A motion platform has a welded tube frame, closed above by a floor. This part closes it below and takes the brackets of six legs. The datum is the platform's centre.

- On three axes, 120° apart, a cross rail lies 420 to 520 mm out and a short rail 687 to 787 mm. On the three sides between, long rails lie 512 to 612 mm out. All have their undersides in one plane.
- Bracket centres lie 603 mm out and 120 mm to each side of each axis. A bracket has a 12 mm flange with four M12 × 25 screws, at ±66 mm across the axis and ±45 mm along it, and two 10 mm dowels at ±66 mm.
- Overruns pull a bracket 43 kN down and 24 kN across, at 170 mm below the plate and 75 mm outward of its centre.
- Brackets must interchange.
- 20 a year.

The brackets bolt on between the cross rails and short rails, where the frame is a closed cell. No nut could be reached there, so the plate itself is tapped. At 15 mm thick it takes the full 13 mm of screw that is left beyond the flange.

The pull tips the bracket both ways, so one screw takes most: 43 / 4 + 24 × 170 / (2 × 132) + 43 × 75 / (2 × 90) = 44 kN. An M12 of class 8.8 yields at about 54 kN. Plate bending round the brackets still needs a test.

The plate is S355, laser-cut in one piece as a six-sided ring. Its edge stops 40 mm inside the short rails and 20 mm inside the long ones, which leaves a ledge for the weld. The middle is open, because nothing bolts there.

Threads and dowel holes are finished after welding, so weld shrinkage can't shift them.

CAD program (CadQuery, mm):

```python
"""Under plate."""

import math
import cadquery as cq

COS30 = math.cos(math.pi / 6)
DOWEL_D = 10
DOWEL_SEAT = DOWEL_D - 0.03
UP_R = 678
PAIR = 240  # between the two bracket centres at each axis
UNDER_T, UNDER_R, UNDER_LONG_R = 15, 747, 592
OPENING_R, OPENING_LONG_R = 450, 530
BRACKET_Y = 75
BRACKET_BOLT_X, BRACKET_BOLT_Y = 66, 45


def four(x, y):
    return [(x, y), (-x, y), (-x, -y), (x, -y)]


def mirrored(points):
    """The points, then their mirror images about the x axis, so that they run on round the outline."""
    return points + [(x, -y) for x, y in reversed(points)]


def thrice(points):
    """The points at each of the three sides, 120 degrees apart."""
    turns = [(math.cos(a), math.sin(a)) for a in (math.radians(120 * k) for k in range(3))]
    return [(x * c - y * s, x * s + y * c) for c, s in turns for x, y in points]


def hexagon(short_r, long_r):
    """Three sides lie short_r from the middle, the first of them across +x; the three between them lie long_r."""
    half = (2 * long_r - short_r) / (2 * COS30)
    return thrice([(short_r, -half), (short_r, half)])


BRACKET_DOWELS = [(-BRACKET_BOLT_X, 0), (BRACKET_BOLT_X, 0)]
UNDER_BOLTS = thrice(mirrored([(UP_R - BRACKET_Y + y, PAIR / 2 + x) for x, y in four(BRACKET_BOLT_X, BRACKET_BOLT_Y)]))
UNDER_DOWELS = thrice(mirrored([(UP_R - BRACKET_Y, PAIR / 2 + x) for x, _ in BRACKET_DOWELS]))


plate = (
    cq.Workplane("XY")
    .polyline(hexagon(UNDER_R, UNDER_LONG_R)).close()
    .polyline(hexagon(OPENING_R, OPENING_LONG_R)).close()
    .extrude(UNDER_T)
    .faces(">Z").workplane(origin=(0, 0, 0))
    .pushPoints(UNDER_BOLTS).hole(12)
    .faces(">Z").workplane(origin=(0, 0, 0))
    .pushPoints(UNDER_DOWELS).hole(DOWEL_SEAT)
)

result = plate
```
